On top of an underwater vehicle's foam float sits the socket for its emergency stop. A diver's key carries a magnet; a switch in the socket feels it. Heights are from the float's top face.

- Float: a hole 18 mm across and 31 mm deep, with an 8 mm hole going on to the underside for the switch and its lead.
- Key: spigot 13.8 mm across, reaching 11.5 mm below its 22 mm shoulder. An O-ring sits 4 mm below the shoulder. The magnet's face is 10.5 mm below the shoulder.
- Switch: 6 mm across, 17 mm long, brought in from below and replaceable. It should lie within 3 mm of the magnet.
- The key must go in and out under water without suction.
- Each pull on the key must not tear the socket from the foam.
- Fresh water to 15 m; two a year.

Foam is weak, so the pull has to be spread. I give the holder a shank 17.8 mm across and 30 mm long and glue it in: π x 17.8 x 30 is about 1,700 mm² of bond. PVC rod glues well, ignores water and doesn't screen a magnet. The whole part is turned, with one cross hole.

A head 22 mm across and 14 mm high stands on the float and matches the key's shoulder. Its cup is 14 mm across and 12 mm deep, with a tapered mouth to lead the O-ring in.

A 6.2 mm bore comes up the shank and opens into the cup. The switch is set in silicone with its end 1 mm under the cup's floor. That puts it 2.5 mm from the magnet, and it can still be pulled out and changed.

A 2 mm drain goes through the wall 1.5 mm above the floor, below the O-ring. Without it, trapped water would push the key out and suction would hold it in.

The model, in build123d:

```python
"""Stop holder. The reed switch comes up through the float and is set in silicone in its stem, under the cup that takes the key."""

from build123d import *

HOLDER_D, HOLDER_H, HOLDER_SHANK, HOLDER_SHANK_L = 22, 14, 18, 30
CUP_D = 14
CUP_H = 12
REED_D = 6
HOLDER_OUTSIDE = [(HOLDER_SHANK / 2 - 0.6, -HOLDER_SHANK_L), (HOLDER_SHANK / 2 - 0.1, 0.5 - HOLDER_SHANK_L), (HOLDER_SHANK / 2 - 0.1, 0),
                  (HOLDER_D / 2, 0), (HOLDER_D / 2, HOLDER_H)]
HOLDER_CUP = [(CUP_D / 2 + 0.6, HOLDER_H), (CUP_D / 2, HOLDER_H - 1.5), (CUP_D / 2, HOLDER_H - CUP_H), (REED_D / 2 + 0.1, HOLDER_H - CUP_H)]


def section(*points, plane=Plane.XZ):
    """The face inside an outline of lines and arcs."""
    with BuildSketch(plane) as face:
        with BuildLine():
            for a, b in zip(points, (*points[1:], points[0])):
                if len(b) == 3:
                    RadiusArc(a[:2], b[:2], b[2])
                elif a[:2] != b:
                    Line(a[:2], b)
        make_face()
    return face.sketch


def radial(radius, z, angle):
    """A place on a cylinder, facing outward."""
    return Rot(0, 0, angle) * Pos(radius, 0, z) * Rot(0, 90, 0)


DRAIN_D, DRAIN_Z = 2, HOLDER_H - CUP_H + 1.5

with BuildPart() as holder:
    revolve(section((REED_D / 2 + 0.1, -HOLDER_SHANK_L), *HOLDER_OUTSIDE, *HOLDER_CUP), Axis.Z)
    with Locations(radial(HOLDER_D / 2, DRAIN_Z, 0)):
        Hole(DRAIN_D / 2, 6)

result = holder.part
```
